- Job: guide the sliding half of a split hat block in a straight line and stop it tipping.
- Datum: X = 0 at the fixed half's flat face, Z = 0 on the wooden baseboard, which runs from X -229 to 81 and is 20 mm thick.
- Both halves have a groove along X: 6 mm wide up to Z 42, widened to 34 mm below Z 6. The wood's corners where it widens are rounded to 4 mm radius.
- A 10 mm acetal pad presses down at Z 39, its centre travelling from X -20 to 55.
- A steel strap, 11 mm high and 2.5 mm thick, crosses the rail with its lower edge at Z 18.5. It travels between X -82 and -160 and pulls up. It is about 80 mm long, curved to 81 mm radius, and goes in sideways after the block is on.
- Pad and strap carry 217 N each, and 1.26 kN in misuse.
- A handle sweeps down to Z 45 near X -195.
- Greased, with steam about. 300 a year; no money for dies.

An inverted T suits the groove: the web guides, and the flange gives room for screws. Milled from bar, three quarters of the metal would go, so I sand cast it in ductile iron, skim the base and web, and blacken it.

The web is 5 mm thick, with 0.5 mm of play each side, and its top at Z 39 carries the pad. The flange is 32 x 5 mm with 4 mm root fillets. Eight countersunk 4 mm screws sit clear of the fillets, with their heads flush so that the foot passes.

The slot runs from Z 18.5 to 30, which gives the strap 0.5 mm of play. It extends from X -76 to -190, so there is spare length behind the block to thread the curved strap through.

That leaves a bar 9 mm high over a 114 mm slot. Built in at both ends, it sees 54 MPa at 217 N. In misuse it reaches about 315 MPa, right at the iron's yield, so this is the place to test.

The part in FreeCAD (millimetres):

```python
"""Rail."""

import FreeCAD as App
import Part
from FreeCAD import Vector

RAIL_SCREW = (4, 20)
SCREW_PLAY = 0.5
RAIL_START, RAIL_END = -213, 83
RAIL_W, RAIL_H, RAIL_T, RAIL_ROOT = 32, 39, 5, 4
RAIL_NOSE, RAIL_CORNER, RAIL_EDGE = 12, 8, 2
SLOT_START, SLOT_FLOOR, SLOT_W, SLOT_CORNER = -190, 18.5, 11.5, 4.5
SLOT_END = -76
RAIL_HOLE_X, RAIL_HOLE_Y = (-200, -90, -65, 60), 10.5
RAIL_HOLES = [(x, side * RAIL_HOLE_Y) for x in RAIL_HOLE_X for side in (-1, 1)]


def edges_at(shape, x=None, y=None, z=None):
    """Edges whose midpoint has the given coordinates, with y on either side."""
    found = []
    for edge in shape.Edges:
        c = edge.CenterOfMass
        pairs = ((c.x, x), (abs(c.y), y), (c.z, z))
        if all(want is None or abs(have - want) < 1e-4 for have, want in pairs):
            found.append(edge)
    return found


length = RAIL_END - RAIL_START

flange = Part.makeBox(length, RAIL_W, RAIL_T, Vector(RAIL_START, -RAIL_W / 2, 0))
flange = flange.makeFillet(RAIL_EDGE, edges_at(flange, y=RAIL_W / 2, z=RAIL_T))
web = Part.makeBox(length, RAIL_T, RAIL_H, Vector(RAIL_START, -RAIL_T / 2, 0))
web = web.makeFillet(RAIL_NOSE, edges_at(web, x=RAIL_START, z=RAIL_H))
plan = Part.makeBox(length, RAIL_W, RAIL_H, Vector(RAIL_START, -RAIL_W / 2, 0))
plan = plan.makeFillet(RAIL_CORNER, edges_at(plan, x=RAIL_START, y=RAIL_W / 2))
slot = Part.makeBox(
    SLOT_END - SLOT_START, 2 * RAIL_T, SLOT_W, Vector(SLOT_START, -RAIL_T, SLOT_FLOOR)
)
slot = slot.makeFillet(SLOT_CORNER, edges_at(slot, y=0))

# An inverted T with root fillets.
rail = flange.fuse(web).removeSplitter()
rail = rail.makeFillet(RAIL_ROOT, edges_at(rail, y=RAIL_T / 2, z=RAIL_T))
rail = rail.common(plan).cut(slot).removeSplitter()

down = Vector(0, 0, -1)
hole = Part.makeCylinder((RAIL_SCREW[0] + SCREW_PLAY) / 2, 2 * RAIL_T, Vector(0, 0, RAIL_T), down)
head = Part.makeCone(RAIL_SCREW[0], 0, RAIL_SCREW[0], Vector(0, 0, RAIL_T), down)
screw = hole.fuse(head)

result = rail.cut([screw.translated(Vector(x, y, 0)) for x, y in RAIL_HOLES]).removeSplitter()
Part.show(result)
```
